- Lower deck of a small tower that holds a navigation scanner on top of a truck.
- Datum: the scanner's upright axis; x forward, y left.
- Below: four M6 standoffs, 120 mm high, at x = -88 and 55, y = ±52. Screws go in from above.
- Above: four hexagon standoffs, 10 mm across flats, with M6 studs 6 mm long, at x = -95 and 46, y = ±32. They carry a levelling plate and the scanner, about 1.6 kg together.
- A 6 mm cable rises on the axis, and its edge protection needs a 24 mm hole.
- Driving shakes it; indoors.
- 300 a year.

This is a flat adapter between two hole patterns, so I laser-cut it from S235 sheet and paint it. No bends are needed.

The studs set the thickness. At 6 mm they get one full diameter of thread and end level with the underside. They go in with medium threadlocker, because driving shakes them, and so the upper standoffs need no nuts. The same thickness keeps the tower stiff for 1.6 kg.

The lower screws pass through 6.6 mm clearance holes. The upper pattern is drawn at 6 mm for its M6 threads. The two patterns are 20 mm apart in y, so a 10 mm screw head and a 10 mm hexagon stand side by side with room for a key.

The outline is 174 × 132 mm with R6 corners, which leaves at least 11 mm from any hole's centre to an edge. The 24 mm hole lies on the axis for the cable.

CAD program (CadQuery, mm):

```python
"""Mast plate."""

import cadquery as cq

MAST_POSTS = [(x, y) for x in (-88, 55) for y in (-52, 52)]
MAST_T = 6
LEVEL_POSTS = [(x, y) for x in (-95, 46) for y in (-32, 32)]

plate = (
    cq.Workplane("XY")
    .box(106 + 68, 2 * 66, MAST_T, centered=(False, True, False))
    .translate((-106, 0, 0))
    .edges("|Z")
    .fillet(6)
    .faces(">Z")
    .workplane(origin=(0, 0, 0))
    .pushPoints(MAST_POSTS)
    .hole(6.6)
    .pushPoints(LEVEL_POSTS)
    .hole(6)
    .pushPoints([(0, 0)])
    .hole(24)
)

result = plate
```
